- Slides a mirror into one beam of a stereo microscope, to send the picture to the camera. Stroke: 15 mm, front to back.
- Datum: the axis of the push rod, 5.96 mm thick, which slides in the frame's front and rear walls. The block is fixed to it.
- Frame chamber: 53 mm between those walls, floor 14 mm below the axis, ceiling 6 mm above. The walls are to stop the slide at both ends.
- Left side: open for a tool during assembly; a cover lies beyond 6.5 mm.
- Mirror: a 14 mm glass cube, cemented on at the right. Its centre is 13 mm right of the axis and 6.5 mm below it, and 9 mm behind the front wall when out of the beam.
- Guide pin: 4 mm thick, 10.5 mm below the axis, reaching 24 mm forward from the rear wall. It must stop the block from rolling.
- A foam pad, 2.2 mm thick, rubs on the ceiling and holds the setting.
- Stray light must be absorbed. 2,000 a year.

The block's length sets the stroke. At 38 mm in a 53 mm chamber it travels 15 mm, and the frame's walls stop it without extra parts.

It is sawn from aluminium 6061-T6 bar and milled; flat faces and straight bores need no die. Black anodising absorbs light beside the beam.

The section is 12 mm wide and 18 mm high. The right face lies 6 mm from the rod's axis, where the mirror cube is cemented. The top stands 1.5 mm below the ceiling, so the 2.2 mm foam pad is squeezed by 0.7 mm and drags.

The rod passes through a 6 mm bore along the whole block. An M3 set screw from the left clamps it, and the 3 mm wall there just hides a 3 mm screw.

A slot 4.05 mm wide in the underside runs on the guide pin. With 0.05 mm of play, 10.5 mm from the rod, the block can roll by 0.3° at most. The slot is open at the rear and 28 mm long, so the pin's 24 mm never reach its end.

The model, in build123d:

```python
"""Path block, drawn against the chamber's front wall.

The origin lies 23 mm below the push rod's axis and 24 mm behind that wall; x runs right, y back, z up.
"""

from build123d import *

UP = (0, 0, 1)
FRONT = (0, -1, 0)
LEFT = (-1, 0, 0)
HANG = (Align.CENTER, Align.CENTER, Align.MAX)
CUT = Mode.SUBTRACT


def at(x, y, z, out=UP):
    """A place on a face that looks toward out."""
    return Plane((x, y, z), z_dir=out).location


DECK_TOP = 9
FRAME_FRONT = -24
FRAME_BACK = 29
PATH_Z = 23
PATH_D = 6
PATH_STROKE = 15
PATH_SET_Y = 5
PATH_BLOCK, PATH_FOOT = (12, FRAME_BACK - FRAME_FRONT - PATH_STROKE, 18), DECK_TOP + 0.5
PATH_SLOT = (4.05, 26, 5.5)


def bore(places, d, depth, lead=1):
    with Locations(*[p * Pos(0, 0, lead) for p in places]):
        Cylinder(d / 2, depth + lead, align=HANG, mode=CUT)


def block(x0, x1, y0, y1, z0, z1, mode=Mode.ADD):
    with Locations(((x0 + x1) / 2, (y0 + y1) / 2, (z0 + z1) / 2)):
        Box(abs(x1 - x0), abs(y1 - y0), abs(z1 - z0), mode=mode)


with BuildPart() as part:
    (w, length, high), (slot, reach, deep) = PATH_BLOCK, PATH_SLOT
    block(-w / 2, w / 2, FRAME_FRONT, FRAME_FRONT + length, PATH_FOOT, PATH_FOOT + high)
    with BuildSketch(Plane((0, FRAME_FRONT + length, PATH_FOOT))):
        SlotOverall(2 * reach + slot, slot, rotation=90)
    extrude(amount=deep, mode=CUT)
    bore([at(0, FRAME_FRONT, PATH_Z, FRONT)], PATH_D, length)
    bore([at(-w / 2, PATH_SET_Y, PATH_Z, LEFT)], 3, 4)

result = part.part
```
